- Job: seal a tall, narrow wall cover over three hand holes, so that dusty cabinet air stays out of an air shower's chamber.
- Sizes run from the cover's bottom edge and centre line. The cover is 106 mm wide and 1599 mm high.
- Hand holes in the frame behind: 70 mm wide, at 110 to 290, 610 to 790 and 962 to 1573 mm.
- Screws on the centre line at 35, 98, 302, 450, 598, 802, 950 and 1585 mm. Each has a spacer, 7 mm across, that holds the gap at 2.8 mm. The gasket must keep the spacers in place while the cover is off.
- Channels 58 mm wide stand on the cover's back and reach into the hand holes.
- The cover is thin sheet, so keep the push low: about 0.2 N per mm along each side.
- It is removed with the cover, and meets 70% isopropanol at the seams.
- 1200 a year.

Three holes and eight screws in one column suggest a ladder. Two side strips, 8 mm wide, run the whole height, and a crossbar sits at each screw. One piece then seals all three holes and is stuck on in one go.

The material is 4 mm self-adhesive closed-cell EPDM sponge, squeezed by 30% in the 2.8 mm gap. The sponge pushes back with 25 kPa at 25% and about 28 kPa at 30%, so each strip pushes with 8 x 0.028 = 0.22 N per mm. I also cut the middle out where there is only plain frame behind. Left solid, those 72 mm would add 2.0 N per mm and bow the cover.

The six inner crossbars are 22 mm high, which leaves 7.75 mm of sponge above and below each screw's hole. The end screws sit in ears 15 mm square. All holes are 6.5 mm, so they grip the 7 mm spacers.

The windows are 72 mm wide and clear the channels by 7 mm a side. At 1565 mm the gasket is too long for our dies, so it is cut on the table.

The part in build123d (millimetres):

```python
"""Post gasket. The origin is the middle of the cover's back, 799.5 above its bottom edge; y points up, z toward the frame.
The heights in the constants count from the ground, 50 below the cover's bottom edge."""

from itertools import pairwise
from build123d import *

PLATE = 3  # depth of holes, unless another is given
FOAM = 4  # gaskets of closed-cell EPDM sponge, 25 kPa at 25%, free
SPACER_D, SPACER_GRIP = 7, 0.5  # pushed into the gaskets, round each panel screw
TREAD_Z = 50
FRAME_BOLT_ZS = (250, 750, 1300, 1850)
SEAM = 2
UPPER_SEAM_Z, LOWER_SEAM_Z = 1650, 615
NOZZLE_PANEL = (LOWER_SEAM_Z + SEAM / 2, UPPER_SEAM_Z - SEAM / 2)
POST_PANEL = (TREAD_Z, NOZZLE_PANEL[1])
HAND_HOLE_W = 70
HAND_HOLE_H = 180
HAND_HOLE_SCREW = 12
LONG_HAND_HOLE = (1012, 1623)
HAND_HOLES = [*[(z - HAND_HOLE_H / 2, z + HAND_HOLE_H / 2) for z in FRAME_BOLT_ZS[:2]], LONG_HAND_HOLE]
POST_SCREW_ZS = sorted([85, 500, *[z for low, high in HAND_HOLES for z in (low - HAND_HOLE_SCREW, high + HAND_HOLE_SCREW)]])
GASKET_W, GASKET_SETBACK, GASKET_EAR = 8, 1, 15  # a strip round each opening, which pushes back with 0.22 N a mm, and an ear round each screw


def middle(span):
    return (span[0] + span[1]) / 2


def holes(points, d, depth=PLATE, on=Plane.XY):
    """Round holes, reaching depth to both sides of the plane."""
    with BuildSketch(on) as circles:
        with Locations(*points):
            Circle(d / 2)
    extrude(circles.sketch, amount=depth, both=True, mode=Mode.SUBTRACT)


def wall_gasket(span, screws, bay_width, bays):
    """Runs round one opening, or a column of them, behind the panel that covers span."""
    reach, rim = (bays[0][0], bays[-1][1]), 2 * (GASKET_SETBACK + GASKET_W)
    ears = [(y, z - middle(span)) for y, z in screws]
    with BuildSketch() as outline:
        with Locations((0, middle(reach) - middle(span))):
            Rectangle(bay_width + rim, reach[1] - reach[0] + rim)
        for bay in bays:
            with Locations((0, middle(bay) - middle(span))):
                Rectangle(bay_width + 2 * GASKET_SETBACK, bay[1] - bay[0] + 2 * GASKET_SETBACK, mode=Mode.SUBTRACT)
        with Locations(*ears):
            Rectangle(GASKET_EAR, GASKET_EAR)
        fillet(outline.vertices(), 2)
    extrude(outline.sketch, amount=FOAM)
    holes(ears, SPACER_D - SPACER_GRIP, FOAM)


bays = [(a + HAND_HOLE_SCREW, b - HAND_HOLE_SCREW) for a, b in pairwise(POST_SCREW_ZS)]
with BuildPart() as gasket:
    wall_gasket(POST_PANEL, [(0, z) for z in POST_SCREW_ZS], HAND_HOLE_W, bays)

result = gasket.part
```
